- This part rides on a gripper's piston and spreads two rollers to close the jaws.
- Datum: its shoulder on the piston's nose, piston home; z forward, x across, mm.
- Piston: seat 5.5 H7 x 2.5 deep, then M5 thread to 11.2 deep. A 12 x 8 ring magnet must be kept on the nose.
- Guide bush: bore 12, from z 13.95 to 23.95.
- Rollers 8.5 across, 4.4 wide: centres at x ±5.42, z 31.4 when open; x ±9.55, z 31.65 when shut.
- Cheeks 11.2 apart from z 26.2 on; they must stop it turning.
- Wear plates on the cheeks, 10.3 apart from z 41.65 on; each has a half-round notch of radius 3 in its rear edge, on the axis, for the tip.
- Stroke: 13.5 at most.
- Force: from 97 N net thrust, push each roller outward with at least 110 N. Roller friction acts like 3.2° of extra slope.
- Worst load: 141 N thrust, all on one roller.
- Dusty, greased; five million strokes; must slide back freely. 2,000 a year.

Stroke and force fix the ramp. At 15° the rollers need a 15.7 mm stroke, over the limit. At 30° each gets only 97/(2 tan 33.2°) = 74 N. At 20° the stroke is 11.6 and the push 113 N, and the slope is far from self-locking.

One roller can take 141/sin 20° = 412 N. On 4 mm of line contact that is about 940 MPa, so the wedge is 16MnCr5, case hardened, with stem and ramps ground. The stud stays soft. Flat ramps let the roller bear along a line and are simple to mill and grind.

The stem is ground to 11.97 for the bush. Two flats, 11 across and 18.5 long from the tip, run between the cheeks with 0.2 of play; behind the tip's lead-in, 3.6 of them is already engaged at home. They also take an 11 mm spanner.

A 5.47 pilot centres the wedge, and its 12 mm shoulder traps the magnet. The tip is 2 wide between the ramps, with a turned lead-in to 9.5 for entering bush and fork. At full stroke it stands 1.1 inside the wear plates' notches, where it is at most 2.8 wide and clears them.

The model, in build123d:

```python
"""Wedge."""

import math
from build123d import *

EDGE_BREAK = 0.3
FORK_GAP = 11.2  # the cheeks keep the wedge from turning and the rollers' axles from leaving
PIN_X = 6.25
PIN_Y = -68
LEAD_IN_ANGLE = 30
BUSH_BORE = 12
PISTON_TAP = (5, 0.8, 11.2, 12.6)
SPIGOT_LENGTH = 4.5
SWING = 13
EYE_R = 4.25
ROLLER_OUT = 3.3
ROLLER_BACK = 18
ROLLER_D = 2 * EYE_R
PISTON_LENGTH = 9.7
MAGNET_THICK = 4  # bonded ferrite: its short field works the switch on a sprue, and frees it at both ends of the stroke
NOSE_LENGTH = MAGNET_THICK + 0.15  # the wedge seats on the nose and does not pinch the magnet
PILOT_SEAT_D = 5.5  # H7, centres the wedge
STEM_D = BUSH_BORE - 0.03  # f7
RAMP_ANGLE = 20  # of each flat ramp to the axis; a roller bears on it with its whole width
TIP_WIDTH = 2  # between the ramps
TIP_D = 9.5  # the turned lead-in ends at this
PILOT_D = PILOT_SEAT_D - 0.03
PILOT_LENGTH = 2
STUD_LENGTH = 10  # with the pilot
RELIEF_D = 3.8
RELIEF_WIDTH = 1.6
STUD_CHAMFER = 0.6
FLATS_ACROSS = FORK_GAP - 0.2  # they slide between the cheeks, and take an 11 mm spanner
FLATS_LENGTH = 18.5  # from the tip
HANGING = (Align.CENTER, Align.CENTER, Align.MAX)


def opened(x, y):
    """Where a point of the shut jaw lies when the jaw is open."""
    c, s = math.cos(math.radians(SWING)), math.sin(math.radians(SWING))
    return x * c - y * s, x * s + y * c


def apex_y(x, y):
    """Where the ramps' apex stands when they touch a roller at x, y from its pivot."""
    angle = math.radians(RAMP_ANGLE)
    return PIN_Y + y - ((PIN_X + x) * math.cos(angle) - ROLLER_D / 2) / math.sin(angle)


AXLE = opened(ROLLER_OUT, ROLLER_BACK)
PISTON_Y = -SPIGOT_LENGTH
SHOULDER_Y = PISTON_Y - PISTON_LENGTH - NOSE_LENGTH
APEX_Z = SHOULDER_Y - apex_y(*AXLE)
RAMP_BASE_Z = APEX_Z - STEM_D / 2 / math.tan(math.radians(RAMP_ANGLE))
TIP_Z = APEX_Z - TIP_WIDTH / 2 / math.tan(math.radians(RAMP_ANGLE))
TIP_LEAD_IN = (STEM_D - TIP_D) / 2 / math.tan(math.radians(LEAD_IN_ANGLE))

stud_r, thread_end = PISTON_TAP[0] / 2, -PILOT_LENGTH - RELIEF_WIDTH
with BuildPart() as wedge:
    with BuildSketch(Plane.XZ):
        Polygon((0, -STUD_LENGTH), (stud_r - STUD_CHAMFER, -STUD_LENGTH), (stud_r, STUD_CHAMFER - STUD_LENGTH),
                (stud_r, thread_end), (RELIEF_D / 2, thread_end), (RELIEF_D / 2, -PILOT_LENGTH), (PILOT_D / 2, -PILOT_LENGTH),
                (PILOT_D / 2, 0), (STEM_D / 2 - EDGE_BREAK, 0), (STEM_D / 2, EDGE_BREAK), (STEM_D / 2, TIP_Z - TIP_LEAD_IN),
                (TIP_D / 2, TIP_Z), (0, TIP_Z), align=None)
    revolve(axis=Axis.Z)
    with BuildSketch(Plane.XZ):  # the ramps
        with Locations((0, APEX_Z)):
            Triangle(a=2 * STEM_D, B=90 - RAMP_ANGLE, C=90 - RAMP_ANGLE, align=(Align.CENTER, Align.MAX))
        with Locations((0, RAMP_BASE_Z)):
            Rectangle(2 * STEM_D, RAMP_BASE_Z + STUD_LENGTH, align=(Align.CENTER, Align.MAX))
    extrude(amount=STEM_D, both=True, mode=Mode.INTERSECT)
    with Locations(*[(0, side * (FLATS_ACROSS + STEM_D) / 2, TIP_Z) for side in (1, -1)]):
        Box(STEM_D, STEM_D, FLATS_LENGTH, align=HANGING, mode=Mode.SUBTRACT)

result = wedge.part
```
